Design the link between a robot joint's gear and its torque sensor. Take z = 0 at the gear's output face, pointing outward.

The gear's output ring is 110 mm across, with sixteen M5 threads on a 100 circle. Through its middle comes the motor shaft's end, 30 mm thick, 4 mm proud and spinning at up to 2020 rpm. A 30 x 37 x 4 mm lip seal on it keeps the gear's grease in.

The sensor's back face lies at z = 11 and is flat out to radius 58. It has a 27 mm bore, twelve M6 screws on a 58 circle, and a 3 mm dowel on that circle between two of them. A cable tube, 20.46 mm across, runs through the shaft, ends at z = 17 and must be held here, yet draw out backward for service.

Peak torque is 346 N m, with a similar tilt. Yearly need: 800.

Twelve M6 threads only 11 mm deep carry the whole joint, so I take 7075-T6, turned and then drilled. At 346 N m each M6 has 346 / 0.029 / 12 = 1.0 kN to pass on, and each M5 0.43 kN.

The rim is 5 mm thick. With 5 mm screw heads on it, the stack ends at z = 10, 1 mm short of the sensor. Inside the heads the disc thickens to 11 mm and forms the sensor's seat, 72 mm across. The M6 threads and the dowel's hole run right through it to the gear's grease, so the screws go in with threadlocker, which seals them, and the dowel is pressed into the flange.

A lip 2.5 mm long reaches over the gear's ring and centres the flange on it. On the gear's side a 37 mm pocket holds the lip seal.

In front, a boss 26.96 mm across and 6 high centres the sensor. The cable tube sits in its 20.5 mm bore, held by two M3 set screws from the side, which are reached with the sensor off; with them loosened, the tube slides out backward.

The part in FreeCAD (millimetres):

```python
"""Output flange 32. Here the gear's output face lies at z = -78, and outward is -z."""

import math
import FreeCAD as App
import Part
from FreeCAD import Vector

CLEARANCE = {2.5: 2.9, 3: 3.4, 4: 4.5, 5: 5.5, 6: 6.6, 8: 9, 10: 11}
PLAY = 0.02
LEAD = 0.5
SEAL_WIDTH = 4
BOSS = 6
TUBE_SCREW_ANGLES = (180, 270)

gear_z, gear_length = -36, 42
spline_r, spline_screws = 55, (16, 50, 5, 12)
flange, rim = 11, 5
hub_r, hub_screws, dowel_out = 36, (12, 29, 6, 25), 0
nose_seal_r, tube_r = 18.5, 10

spline_z = gear_z - gear_length
hub_z = spline_z - flange
dowel_at = hub_screws[1] + dowel_out
tube_seat, boss_r = tube_r + 0.25, tube_r + 3.5
nose_seal_z = spline_z - SEAL_WIDTH - 0.7


def polar(r, angle):
    return r * math.cos(math.radians(angle)), r * math.sin(math.radians(angle))


def spaced(count, half_step=True):
    return [(k + 0.5 * half_step) * 360 / count for k in range(count)]


def on_circle(r, z, angles):
    return [(Vector(*polar(r, a), z), Vector(0, 0, 1)) for a in angles]


def radial(r, z, angles):
    return [(Vector(*polar(r, a), z), Vector(*polar(-1, a), 0)) for a in angles]


def half_section(profile):
    """The face inside (radius, height) corners; a third number chamfers a corner."""
    corners = [Vector(c[0], 0, c[1]) for c in profile]
    points = []
    for i, corner in enumerate(corners):
        if len(profile[i]) == 3:
            size = profile[i][2]
            for neighbour in (corners[i - 1], corners[(i + 1) % len(corners)]):
                points.append(corner + (neighbour - corner).normalize() * size)
        else:
            points.append(corner)
    return Part.Face(Part.makePolygon(points + points[:1]))


def holes(places, d, depth):
    """A set of like through holes, each running inward from its place."""
    return [Part.makeCylinder(d / 2, depth + 2, point - inward, inward) for point, inward in places]


def output_flange_profile():
    """Its boss holds the cable tube and centres the sensor."""
    rim_z, bore, tip = spline_z - rim, tube_seat, hub_z - BOSS
    return [
        (bore, tip, 0.3),
        (boss_r - PLAY, tip, LEAD),
        (boss_r - PLAY, hub_z),
        (hub_r, hub_z, LEAD),
        (hub_r + 2.5, rim_z),
        (spline_r + 2, rim_z, LEAD),
        (spline_r + 2, spline_z + 2.5),
        (spline_r + PLAY, spline_z + 2.5, LEAD),
        (spline_r + PLAY, spline_z),
        (nose_seal_r, spline_z, LEAD),
        (nose_seal_r, nose_seal_z),
        (bore, nose_seal_z, LEAD),
    ]


def hub_angles():
    """Of the hub's screws, and of the dowel between two of them."""
    count = hub_screws[0]
    return [90 + a for a in spaced(count)], [90 - 360 / count]


def output_flange_holes():
    count, r, d, _ = spline_screws
    screws, dowel = hub_angles()
    spline = holes(on_circle(r, spline_z - rim, spaced(count)), CLEARANCE[d], rim)
    tube = holes(radial(boss_r, hub_z - BOSS / 2, TUBE_SCREW_ANGLES), 3, 4)
    hub = holes(on_circle(hub_screws[1], hub_z, screws), hub_screws[2], flange)
    dowel = holes(on_circle(dowel_at, hub_z, dowel), 3, flange)
    return spline + tube + hub + dowel


body = half_section(output_flange_profile()).revolve(Vector(0, 0, 0), Vector(0, 0, 1), 360)

result = body.cut(output_flange_holes())
Part.show(result)
```
